In a generator's alternator, a ring of magnets turns round this fixed core, which carries the coils.

- Twelve poles at up to 4,800 rpm, which gives 480 Hz. The magnets are 40 mm long and their inner faces lie at radius 71 mm. The air gap is 1 mm.
- Each tooth will carry an estimated 0.47 mWb and should stay near 1.5 T.
- Fifteen coils form three balanced phases. Three more coils give separate supplies. Wire bundles of up to three 1.12 mm strands must pass into the slots.
- The crankcase offers a 49.9 mm spigot and three bosses with M6 threads at radius 30.5 mm, 120° apart.
- A turning flange, 62 mm across, stands 45.5 mm in front of the bosses' faces. Bolt heads 4 mm high must clear it.
- Cooling air should be able to pass through the core.
- 30,000 a year are needed.

At 480 Hz solid iron would heat itself with eddy currents. I stack 0.35 mm laminations of electrical steel, stamped and interlocked in the die, so the stack leaves the press as one piece.

**Teeth.** Eighteen teeth against twelve poles put neighbouring coils 20° x 6 = 120° apart electrically, which gives three balanced phases. Each tooth is 8 mm wide in a 40 mm stack: 0.47 mWb / 320 mm² = 1.5 T. Shoes at the tips spread over 16° and leave slot mouths of about 4.6 mm for the wire.

**Outside.** A diameter of 140 mm leaves the 1 mm gap.

**Length.** The stack matches the magnets. With 4 mm bolt heads it stays 1.5 mm clear of the turning flange.

**Ring.** It runs from the 50 mm bore to radius 40 mm. Three curved vents, 7 mm wide, lie between the bolts. Outside them 5.5 mm of iron remains. A tooth's flux parts two ways there, so 11 mm serves what an 8 mm tooth brings.

The model, in CadQuery:

```python
"""Stator core. The origin lies on the shaft's axis, 56 mm behind the bosses' faces; the turning flange is towards -Y."""

import math
import cadquery as cq


def polar(r, angle, at=(0, 0)):
    return at[0] + r * math.cos(math.radians(angle)), at[1] + r * math.sin(math.radians(angle))


def circle_of(count, r, start=0, at=(0, 0)):
    return [polar(r, start + k * 360 / count, at) for k in range(count)]


CLEAR = {3: 3.4, 3.5: 3.9, 4: 4.5, 4.2: 4.6, 5: 5.5, 6: 6.6, 8: 9}  # clearance hole for each screw
STATOR_D = 140
STATOR_BORE = 50
STATOR_Y = (-96, -56)
SLOTS = 18
TOOTH_W = 8
YOKE_R = 40
SHOE_R = 66.5
STATOR_BOLTS, STATOR_VENT = circle_of(3, 30.5, 90), (31, 7, 84)  # between the bolts: radius, width, degrees

length = STATOR_Y[1] - STATOR_Y[0]
plane = cq.Workplane("XZ", origin=(0, STATOR_Y[1], 0))  # drawn in (x, z), extruded towards -Y


def around(body, count, start=0):
    return [body.rotate((0, 0, 0), (0, -1, 0), start + k * 360 / count) for k in range(count)]


# one tooth with its shoe
shoe = (
    plane.moveTo(*polar(SHOE_R, -8))
    .lineTo(*polar(STATOR_D / 2, -8))
    .threePointArc(polar(STATOR_D / 2, 0), polar(STATOR_D / 2, 8))
    .lineTo(*polar(SHOE_R, 8))
    .threePointArc(polar(SHOE_R, 0), polar(SHOE_R, -8))
    .close()
    .extrude(length)
)
tooth = (
    plane.center((YOKE_R - 2 + SHOE_R + 1) / 2, 0)
    .rect(SHOE_R + 1 - (YOKE_R - 2), TOOTH_W)
    .extrude(length)
    .union(shoe)
)

# a curved slot with round ends
r, wide, span = STATOR_VENT
inner, outer, half = r - wide / 2, r + wide / 2, span / 2
vent = (
    plane.moveTo(*polar(inner, -half))
    .threePointArc(polar(inner, 0), polar(inner, half))
    .threePointArc(polar(wide / 2, half + 90, polar(r, half)), polar(outer, half))
    .threePointArc(polar(outer, 0), polar(outer, -half))
    .threePointArc(polar(wide / 2, -half - 90, polar(r, -half)), polar(inner, -half))
    .close()
    .extrude(length)
)

result = plane.circle(YOKE_R).extrude(length)
for one in around(tooth, SLOTS):
    result = result.union(one)
result = result.cut(plane.circle(STATOR_BORE / 2).extrude(length))
result = result.cut(plane.pushPoints(STATOR_BOLTS).circle(CLEAR[6] / 2).extrude(length))
for one in around(vent, len(STATOR_BOLTS), 30):
    result = result.cut(one)
```
